Behind the upright motor, the tub of a robot's turning body is open at the top. Please close it, so that cartons and fingers stay out of the cabling, and give the hose strap somewhere to sit.

Origin on the turning axis, x toward the motor's side, y to the rear, in mm. Five spot-faced bosses with M5 threads stand at (-236, 186), (-236, 126), (165, 129), (71, 196) and (-54, 202). Their seats are level, and 1 to 2 mm above the rough casting. The tub's back is round, radius 220; a box on the arm's side ends at x = -260. Leads drop into the tub as far back as y = 112, so stay behind that line.

The strap takes two M4 screws from above, at (-212, 158) and (-64, 158), and a hose may tug it with 100 N. The robot's arm swings low overhead. Indoor dust and splashes. Yearly need: 400.

A flat plate does this job and keeps low under the arm. It is laser-cut from S235, which needs no tool at this volume.

Thickness comes from the strap's screws. They thread straight into the plate, and 4 mm gives an M4 thread 5.7 turns, ample for a 100 N tug. That saves loose nuts underneath.

The plate rests only on the five machined seats. It hangs just clear of the rough casting and so can't rock on it. Five 5.5 mm holes leave the M5 screws some play. The front edge runs straight at y = 112, behind the leads; the rear edge follows the round tub in large radii, and the side ends flush with the box at x = -260.

Edges are broken on the mill, since hands and hoses pass over them. The plate is then powder coated, with the threads masked.

CAD program (FreeCAD, mm):

```python
"""Top cover."""

import math
import FreeCAD as App
import Part
from FreeCAD import Vector


def polar(r, angle, at=(0, 0)):
    return at[0] + r * math.cos(math.radians(angle)), at[1] + r * math.sin(math.radians(angle))


def contour(points, radii):
    """A closed wire through the points, each corner rounded by its radius."""
    corners = []
    for k, (p, r) in enumerate(zip(points, radii)):
        back = (points[k - 1] - p).normalize()
        on = (points[(k + 1) % len(points)] - p).normalize()
        half = back.getAngle(on) / 2
        run = r / math.tan(half)
        middle = p + (back + on).normalize() * (r / math.sin(half) - r)
        corners.append((p + back * run, middle, p + on * run))
    edges = []
    for (start, middle, end), (following, _, _) in zip(corners, corners[1:] + corners[:1]):
        edges.append(Part.Arc(start, middle, end).toShape())
        edges.append(Part.LineSegment(end, following).toShape())
    return Part.Wire(edges)


PLATE = 4
TUB_R = 220
TUB_TOP = 325
SIDE_FACE = -260
TOP_SPOTS = [(-236, 186), (-236, 126), *(polar(TUB_R - 11, a) for a in (38, 70, 105))]
TOP_COVER_LEVEL = TUB_TOP + 2
TOP_COVER = [(SIDE_FACE, 200, 6), (SIDE_FACE, 112, 6), (197, 112, 6), (135, 186, 150), (0, 232, 200), (-110, 200, 60)]
STRAP_AT = (-138, 158)
STRAP_SPAN = 64
STRAP_FOOT = 18
STRAP_HEIGHT = 17
STRAP_SLOPE = 25
STRAP_SHEET = 2
STRAP_HEEL = STRAP_SPAN / 2 + (STRAP_HEIGHT - STRAP_SHEET) / math.tan(math.radians(STRAP_SLOPE))
STRAP_SPOTS = [(STRAP_AT[0] + s * (STRAP_HEEL + STRAP_FOOT / 2 + 1), STRAP_AT[1]) for s in (-1, 1)]


def holes(d, spots):
    """Round cutters that go right through the plate."""
    return [Part.makeCylinder(d / 2, PLATE + 2, Vector(x, y, TOP_COVER_LEVEL - 1)) for x, y in spots]


wire = contour([Vector(x, y, TOP_COVER_LEVEL) for x, y, _ in TOP_COVER], [r for _, _, r in TOP_COVER])
cover = Part.Face(wire).extrude(Vector(0, 0, PLATE))
cover = cover.cut(holes(5.5, TOP_SPOTS) + holes(4, STRAP_SPOTS))

result = cover
Part.show(result)
```
